A suction gripper has flat crossbars, 530 × 40 × 10 mm, each crossing a 40 mm square tube at its middle. This piece lies on the crossbar's far side from the tube and reinforces the joint. Sizes are in mm from the crossbar's middle.
- Two M6 screws come through tube and crossbar at ±9 along the bar and stand 11 proud. They need something to screw into.
- The crossbar has M6 threads at ±82.
- A suction cup at each end, ±245, can pull with 230 N as it tears off a sheet. The crossbar should bend as little as possible.
- The sheet lies 76 above the crossbar, and the cups' stems, 25 across, need their room.
- Light weight matters: it rides at the end of a 3 m arm.
- 2,400 a year.

One bar can be both nut and stiffener. I saw 190 mm of 30 × 15 mm aluminium flat, tap two M6 holes at ±9 and drill two 6.6 mm holes at ±82 for screws into the crossbar.

The 15 mm thickness takes all 11 mm of the protruding screws. It also does the stiffening: the bar's second moment is 8,440 mm⁴ against the crossbar's 3,330, so together they are 3.5 times as stiff where the bending is greatest. The crossbar's free length drops from 225 to 150 mm.

With its screw heads the bar stands 21 mm high, far below the sheet, and its ends stay 137 mm from the stems. Tumbling rounds the sawn edges.

CAD program (FreeCAD, mm):

```python
"""Backing bar."""

import FreeCAD as App
import Part
from FreeCAD import Vector

CLEARANCE = {3: 3.4, 4: 4.5, 5: 5.5, 6: 6.6, 8: 9, 10: 11, 12: 13.5, 16: 17.5}

BACKING, BACKING_THICK, BACKING_BOLTS = (190, 30), 15, [(-82, 0), (82, 0)]
BAR_BOLTS = [(-9, 0), (9, 0)]


def through(points, d, thick):
    return [Part.makeCylinder(d / 2, thick + 2, Vector(x, y, -1)) for x, y in points]


spine_screws = through(BAR_BOLTS, 6, BACKING_THICK)
end_screws = through(BACKING_BOLTS, CLEARANCE[6], BACKING_THICK)

length, width = BACKING
bar = Part.makeBox(length, width, BACKING_THICK, Vector(-length / 2, -width / 2, 0))
result = bar.cut(spine_screws + end_screws)
Part.show(result)
```
